- Output of a hip drive: it carries the last stage's planets and turns the leg's link.
- Datum: the link's middle plane on the hip axis; z toward the motor.
- Link: 5 mm thick, with a 13 mm bore. A second hub clamps it from behind with six M3 screws on a 22 mm circle, from 0° in steps of 60°; it has a 13 mm bore down to z = -4.7, in which a small bearing stands up to z = -4.5.
- Bearing: 30 mm bore, 7 wide, from z = 3.5.
- Planet pins: three, 4 mm m6, on a radius of 10.8 at 90, 210 and 330°. They run through hub and link. The planets lie from z = 11.7 to 16.7, on a 0.2 mm thrust plate.
- A 5 mm rotor shaft passes through the middle.
- Torque: 12 N m, reversing.
- Mass counts: it is worn on the body.
- 2,000 a year.

Nearly every surface is round about one axis, so the hub is turned, and then drilled for pins and screws. I choose 7075-T6 for low mass, provided the pins do not work loose.

Each pin carries 12 / (3 x 0.0108) = 370 N at the planet's middle, 7.2 mm from the middle of its 9 mm seat. That loads the hole's edge with about 60 MPa, which this alloy holds. The holes are 3.99 mm for a press fit. The same pins pass on through the link and dowel it, so the torque does not rest on the screws' friction alone.

A 13 mm spigot runs through the link and about 2 mm into the second hub, so all three line up. Next to the link a flange 32.5 mm across and 1 mm thick stops the bearing's inner ring, which sits on a lightly tight 30 mm seat. The top face at z = 11.5 backs the thrust plate. An 8 mm bore clears the shaft by 1.5 mm all round.

The model, in build123d:

```python
"""Output hub. The second stage's carrier; its three pins dowel the link too, and are pressed until they stop in the inner hub."""

import math
from build123d import *

PIN_TIGHT = 0.01
SLOT = 3.5  # where the flange ends and the bearing starts
MODULE = 0.6
SUN_TEETH = 18
ORBIT = MODULE * SUN_TEETH
PLANET_ANGLES = (90, 210, 330)
PIN_D = 4
SHAFT_Z = -8.5
MAIN_BEARING, ROTOR_BEARING, TAIL_BEARING = (30, 42, 7), (5, 13, 4), (4, 9, 4)  # 6806-2RS, 695-2RS and 684-2RS
HUB_PRESS = 0.003
LINK_T = 5
HUB_FLANGE, HUB_TOP, HUB_BOLTS, HUB_BORE = 32.5, 11.5, 22, 8


def sin(angle):
    return math.sin(math.radians(angle))


def cos(angle):
    return math.cos(math.radians(angle))


def tan(angle):
    return math.tan(math.radians(angle))


def polar(radius, angle):
    return radius * cos(angle), radius * sin(angle)


def outline(points, inset=0.0, z=0.0, slope=(0, 0), least=0.5):
    """A closed wire through (x, y, radius), counter-clockwise, drawn in by inset and laid on the plane z + slope . (x, y)."""
    corners = []
    for a, b, c in zip([points[-1], *points], points, [*points[1:], points[0]]):
        before, after = (Vector(p[1] - q[1], q[0] - p[0]).normalized() for p, q in ((a, b), (b, c)))
        p = Vector(b[:2]) + (before + after) * (inset / (1 + before.dot(after)))
        radius = b[2] if len(b) > 2 else 0
        radius = radius and max(radius - math.copysign(1, before.cross(after).Z) * inset, min(least, radius))
        corners.append((Vector(p.X, p.Y, z + slope[0] * p.X + slope[1] * p.Y), radius))
    ends, edges = [], []
    for (a, _), (b, radius), (c, _) in zip([corners[-1], *corners], corners, [*corners[1:], corners[0]]):
        come, go = (b - a).normalized(), (c - b).normalized()
        back = radius * tan(come.get_angle(go) / 2)
        ends.append((b - come * back, b + go * back, come))
    for (start, end, way), (following, _, _) in zip(ends, [*ends[1:], ends[0]]):
        if (end - start).length > 1e-6:
            edges.append(Edge.make_tangent_arc(start, way, end))
        if (following - end).length > 1e-6:
            edges.append(Edge.make_line(end, following))
    return Wire(edges)


def shape(points, plane=Plane.XY, inset=0.0):
    """The face inside an outline, on a plane."""
    face = Face(outline(points, inset))
    return plane * (face if face.normal_at().Z > 0 else -face)


def broken(profile):
    """A lathe profile (r, z, chamfer) with its chamfers drawn."""
    points = []
    for a, b, c in zip([profile[-1], *profile], profile, [*profile[1:], profile[0]]):
        if len(b) > 2:
            points += [tuple(Vector(b[:2]) + (Vector(p[:2]) - Vector(b[:2])).normalized() * b[2])[:2] for p in (a, c)]
        else:
            points.append(b)
    return points


def half_section(profile):
    return shape(broken(profile), Plane.XZ)


SEAT_R = MAIN_BEARING[0] / 2 + HUB_PRESS
SPIGOT_R = ROTOR_BEARING[1] / 2
TAIL_TOP = SHAFT_Z + TAIL_BEARING[2]
SPIGOT_END = TAIL_TOP + 0.05
HUB_BOLT_PLACES = [polar(HUB_BOLTS / 2, 60 * k) for k in range(6)]
PLANET_PLACES = [polar(ORBIT, a) for a in PLANET_ANGLES]
OUTPUT_HUB = [(HUB_BORE / 2, SPIGOT_END), (SPIGOT_R - 0.015, SPIGOT_END, 0.3), (SPIGOT_R - 0.015, LINK_T / 2), (HUB_FLANGE / 2, LINK_T / 2), (HUB_FLANGE / 2, SLOT), (SEAT_R, SLOT), (SEAT_R, HUB_TOP, 0.6), (HUB_BORE / 2, HUB_TOP)]


def lead_ins(places, d):
    """Chamfers of 0.3 on holes; each place's Z points out of the work."""
    return [place * Solid.make_cone(d / 2 + 0.3, 0, d / 2 + 0.3, Plane.YX) for place in places]


with BuildPart() as hub:
    revolve(half_section(OUTPUT_HUB), Axis.Z)
    for places, d in ((PLANET_PLACES, PIN_D - PIN_TIGHT), (HUB_BOLT_PLACES, 3)):
        with Locations(*places):
            Cylinder(d / 2, 40, mode=Mode.SUBTRACT)
    add(lead_ins([Pos(*at, HUB_TOP) for at in PLANET_PLACES], PIN_D), mode=Mode.SUBTRACT)

result = hub.part
```
